Both ends of a robot's lifting actuator swing in forks, and each needs a pivot. The two joints are alike.

- Fork: plastic cheeks 6 mm thick, 32.6 mm over their outer faces and 20.6 mm apart, with 6.1 mm holes in line.
- Actuator eye: 20 mm wide, 6.06 mm bore, between the cheeks.
- Motion: the eye swings through less than 30°, slowly, at every plant the robot passes.
- Load: up to 300 N across the pivot, in either direction.
- The pivot must stay in place under vibration, yet come out with simple hand tools when the actuator is changed.
- Outdoors, in dust and some damp.

Two a year.

I turn a headed pin from free-cutting steel and zinc-plate it against damp. Its diameter is 5.95 mm, to slide through the 6.06 mm eye.

The load spreads over the 20 mm eye, and the cheeks' centres are 26.6 mm apart. The bending moment is 300 × 26.6 / 4 − 300 × 20 / 8 = 1,245 N mm. On 20.7 mm³ that makes 60 MPa, so plain steel needs no hardening.

A 10 mm head, 2.5 mm thick, stops one end. At the other a 4 mm groove takes a standard E-clip, which does not shake loose like a nut and comes off with a screwdriver. The groove starts 33.1 mm under the head, half a millimetre beyond the fork, so the clip never squeezes the plastic cheeks. A 2.5 mm tail behind the groove backs the clip.

The model, in CadQuery:

```python
"""Lift pin."""

import cadquery as cq

END_BREAK = 0.5
LIFT_PIN_D = 6
PIN_PLAY = 0.05
PIN_HEAD = 2.5
PIN_TAIL = 2.5
CLIP_PLAY = 0.5
CLIPS = {8: (6, 12, 0.7), 6: (4, 9, 0.7)}  # DIN 6799: groove, outside, thickness
FORK_W = 32.6


def turned(points):
    """A profile of (radius, z), revolved about z."""
    return cq.Workplane("XZ").polyline(points).close().revolve(360, (0, 0), (0, 1))


def pin_profile(d, grip):
    """A clevis pin: the head's underside at z = 0, the groove for a DIN 6799 clip just past the grip."""
    groove, _, clip = CLIPS[d]
    r, head, start = (d - PIN_PLAY) / 2, d / 2 + 2, -grip - CLIP_PLAY
    end = start - clip - 0.05
    return [(0, PIN_HEAD), (head - END_BREAK, PIN_HEAD), (head, PIN_HEAD - END_BREAK), (head, 0), (r, 0), (r, start), (groove / 2, start),
            (groove / 2, end), (r, end), (r, end - PIN_TAIL + END_BREAK), (r - END_BREAK, end - PIN_TAIL), (0, end - PIN_TAIL)]


result = turned(pin_profile(LIFT_PIN_D, FORK_W))
```
